Job: hold down an upright 20 mm motor by its front face and keep its upper end centred against the pull of a belt.

Datum is the motor's front face, on its axis. A boss 6 mm in diameter stands 1.6 mm up from it. Two upright plywood posts, 2.5 mm thick, stand left and right with their inner faces 35.5 mm apart. Each has a slot 7.92 mm long fore and aft and 2.5 mm high, whose lower edge is level with the datum face.

Above, a 7.5 mm pulley turns with its underside 2.9 mm over the datum. Its 4.6 mm hub reaches down to 0.2 mm above the boss, so leave it room. At stall the belt pulls with 1.3 N on top of its fitted stretch, and the motor's case twists with 0.004 N m. Make 20,000 a year.

The posts' slots and the pulley fix the height: 2.5 mm fills the slots and leaves 0.4 mm under the turning pulley. So the part is laser-cut from 2.5 mm plywood, with its face grain running from post to post, the way it bends.

The body is 35.5 mm long and butts against both posts. An 8 mm tab at each end, 0.08 mm tight in its slot, ends flush with the post's outer face and has 0.4 mm lead-ins.

One 6.3 mm hole does two jobs. Its lower 1.6 mm centres the motor's boss with 0.15 mm of play all round, and its upper part leaves 0.85 mm round the turning hub. The body is 15 mm wide, which leaves 4.35 mm of wood on each side of the hole. That is ample for a belt pull of a few newtons.

CAD program (OpenSCAD, mm):

```openscad
// Motor clamp. Lies on the 130 motor's front face and centres its boss.

$fn = 96;

PLY = 2.5; // set, with the kerf, to each batch of sheet as measured
SLIP = 0.3; // play where a piece slides into a laser-cut opening
LEAD_IN = 0.4; // on the corners of tabs
CAN_FLATS = 15;
FRONT_BOSS_D = 6;
WALL_TAB = 8;
POST_Y = 19;

// A pair of tabs, pointing up and down y, with their lead-ins.
module tabs(length, over) {
    hull() {
        square([length - 2 * LEAD_IN, over], center = true);
        square([length, over - 2 * LEAD_IN], center = true);
    }
}

module clamp() {
    linear_extrude(height = PLY)
        difference() {
            union() {
                square([CAN_FLATS, 2 * POST_Y - PLY], center = true);
                tabs(WALL_TAB, 2 * POST_Y + PLY);
            }
            circle(d = FRONT_BOSS_D + SLIP);
        }
}

clamp();
```
